Job: pass a gear motor's quarter turn to the valve of a removable burette, and carry the pin that stops the motor at both ends. 600 a year, dry, inside a hood.

Measure from the front face of the motor's mounting plate, forward along the shaft. The shaft is 6 in diameter, with a flat 2.5 from its axis, and ends at 6. The valve's plastic tab comes from the front as the burette slides on. It is 5 thick, up to 13 wide, 1 off the shaft's axis, and ends at 7. It must couple one way round only and be free to slide across the shaft, since the axes may lie 0.8 apart. The hood's front wall leans back: at the shaft's height its inner face is at 12.2, and it has a 21 mm hole round the shaft's axis.

The plate is 2 thick and has a quadrant opening whose edges stop a 3 x 8 steel pin at radius 6.5. At one stop the pin is right below the shaft and the tab lies level, 1 above the axis; the other stop is a quarter turn clockwise from there, seen from the front. The motor gives 0.6 N m and peaks at 1 N m.

A bore, a cross slot and a pin on one small body: I turn it from aluminium 6061, mill the slot and ream the pin's hole in a jig. It is 19 across and 11.5 long, from 0.5 to 12, which leaves only 0.2 to the hood's inner face at the shaft's height. It clears the hood because it stands behind the 21 mm hole, with 1 to spare all round.

The slot runs right across, 5.1 wide and 6 deep, so the tab can slide when the axes don't meet. It is 1 off centre, like the tab, so a tab that stands half a turn out won't enter. Its mouth has 0.8 lead-ins. The tab stops 1 short of the floor, where the shaft ends too.

An M3 set screw, 3 from the rear face, bears on the shaft's flat.

The pin's hole is 2.97 for a press fit, at radius 6.5, which leaves 1.5 of wall outside it. At 1 N m the stop pushes on the pin with 1 / 0.0065 = 154 N, or 22 MPa in shear.

The part in FreeCAD (millimetres):

```python
"""Valve wheel. z = 0 is its rear face, 0.5 in front of the motor's plate, and z points forward. y points up when the pin is right below the shaft."""

import FreeCAD as App
import Part
from FreeCAD import Vector

LEAD_IN = 0.5
FLANK_PLAY = 0.1
TAB_T, TAB_OFFSET, TAB_LEAD_IN = 5, 1, 0.8  # off centre, so that it couples one way only
WHEEL_D = 19
WHEEL_YS = (50.5, 62)  # front and rear face, counted backward like the screw's place below; the plate's front face is at 62.5
WHEEL_SCREW_Y = 59
VALVE_SHAFT = 6
STOP_PIN_HOLE_D = 2.97
STOP_PIN_R = 6.5

WHEEL_L, WHEEL_SLOT = WHEEL_YS[1] - WHEEL_YS[0], (TAB_T + FLANK_PLAY, 6)

half, floor = WHEEL_SLOT[0] / 2, WHEEL_L - WHEEL_SLOT[1]
slot = [Vector(-WHEEL_D, TAB_OFFSET + s * y, z) for s in (1, -1) for y, z in ((half, floor), (half, WHEEL_L - TAB_LEAD_IN), (half + TAB_LEAD_IN, WHEEL_L))[::s]]

wheel = Part.makeCylinder(WHEEL_D / 2, WHEEL_L)
wheel = wheel.makeChamfer(LEAD_IN, [e for e in wheel.Edges if isinstance(e.Curve, Part.Circle)])
wheel = wheel.cut(Part.makeCylinder(VALVE_SHAFT / 2, WHEEL_L))
wheel = wheel.cut(Part.Face(Part.makePolygon(slot + slot[:1])).extrude(Vector(2 * WHEEL_D, 0, 0)))
wheel = wheel.cut(Part.makeCylinder(STOP_PIN_HOLE_D / 2, WHEEL_L, Vector(0, -STOP_PIN_R, 0)))
wheel = wheel.cut(Part.makeCylinder(3 / 2, WHEEL_D, Vector(0, 0, WHEEL_YS[1] - WHEEL_SCREW_Y), Vector(0, 1, 0)))

result = wheel.removeSplitter()
Part.show(result)
```
